- Gives a driven wheel of a driverless factory vehicle its grip and some cushioning.
- Hub: aluminium, 145 mm diameter, 45 mm wide, plain and cylindrical.
- The axle runs 82.5 mm above the floor.
- Room: up to 5 mm beyond the hub on each side.
- Load: about 470 N on the floor. Drive torque 24 N m rated, 70 N m peak, in both directions. The wheel scrubs sideways when the vehicle turns on the spot.
- Speed: up to 1.5 m/s.
- Floor: painted concrete with fine chips and traces of coolant. No black marks.
- Quantity: 300 a year.

Grip, cut resistance and a clean floor point to polyurethane rather than black rubber. At 300 a year a mould for this one size is not needed: the tyre is turned from TPU tube, with a little stock to cut inside and out.

The axle height makes the outside 165 mm, which leaves a layer of 10 mm on the hub. The width matches the hub's 45 mm, so the whole tread is backed by metal and no lip can peel. Both outer edges are rounded to 4 mm, since a sharp edge would tear when the wheel scrubs round on the spot.

The bore is 145.06 mm and leaves 0.03 mm all round for adhesive. The bond has an easy task: 70 N m at a radius of 72.5 mm is 966 N, spread over 20,500 mm², or 0.05 MPa. No keys or grooves are needed.

The part in FreeCAD (millimetres):

```python
"""Tyre."""

import FreeCAD as App
import Part
from FreeCAD import Vector

WHEEL_D = 165
WHEEL_W = 45
HUB_D = 145

half = WHEEL_W / 2
base = Vector(0, 0, -half)

tyre = Part.makeCylinder(WHEEL_D / 2, WHEEL_W, base)
rims = [e for e in tyre.Edges if isinstance(e.Curve, Part.Circle)]
tyre = tyre.makeFillet(4, rims)
tyre = tyre.cut(Part.makeCylinder(HUB_D / 2 + 0.03, WHEEL_W, base))

result = tyre
Part.show(result)
```
